- Sits between a pilot valve body and the adapter plate in front of it. Four M8 screws at (±29, ±39) clamp the stack to a 1.25 mm gap. Datum: centre of the joint, y up.
- Both faces cover at least 80 x 102 mm with 12 mm corners.
- Main air crosses through two upright slots in the adapter, 20 x 30 mm, centred at (0, ±25).
- Pilot air crosses through a 4 mm hole at (18, -30).
- The valve body has open grooves in this face, 3 mm wide, which the gasket must roof. They run at y = 5 and y = -3 near the middle, then along x = ±18 to end at (18, 30), (-18, -30) and (18, -30).
- Air at 8.6 bar, with traces of oil. Need: 1,000 a year.

This gasket is also the lid of the pilot grooves, so unbroken rubber matters more than the openings. The slots are cut to the adapter's 20 x 30 mm. Their rounded ends stop 10 mm from the middle, which leaves about 5 mm of land beside the grooves at y = 5, the tightest place.

Only one pilot hole is needed, but I punch 4 mm holes at all four (±18, ±30). The pattern is then symmetrical both ways and can't be fitted wrongly. The three spare holes end against the plain adapter face and lead nowhere.

Nitrile sheet stands the oily air. At 1.5 mm free it is squeezed 17% in the gap. The outline is 80 x 102 mm with 12 mm corners, and 9 mm screw holes leave 6.5 mm to the edge. A steel-rule die cuts the whole piece in one stroke.

CAD program (CadQuery, mm):

```python
"""Inlet gasket."""

import cadquery as cq

SIDES = (1, -1)


def corners(a, b):
    return [(a, b), (-a, b), (-a, -b), (a, -b)]


GASKET_T = 1.5
PAD_W = 80
PAD_H = 102
PAD_R = 12
PAD_SCREWS = corners(29, 39)
SIGNAL_D = 4
GASKET_PORTS = corners(18, 30)
ADAPTER_SLOTS = [(0, s * 25) for s in SIDES]
ADAPTER_SLOT = (30, 20)

result = (
    cq.Workplane("XY")
    .box(PAD_W, PAD_H, GASKET_T, centered=(True, True, False))
    .edges("|Z")
    .fillet(PAD_R)
    .faces(">Z")
    .workplane(origin=(0, 0, 0))
    .pushPoints(PAD_SCREWS)
    .hole(9)
    .faces(">Z")
    .workplane(origin=(0, 0, 0))
    .pushPoints(GASKET_PORTS)
    .hole(SIGNAL_D)
    .faces(">Z")
    .workplane(origin=(0, 0, 0))
    .pushPoints(ADAPTER_SLOTS)
    .slot2D(*ADAPTER_SLOT, angle=90)
    .cutThruAll()
)
```
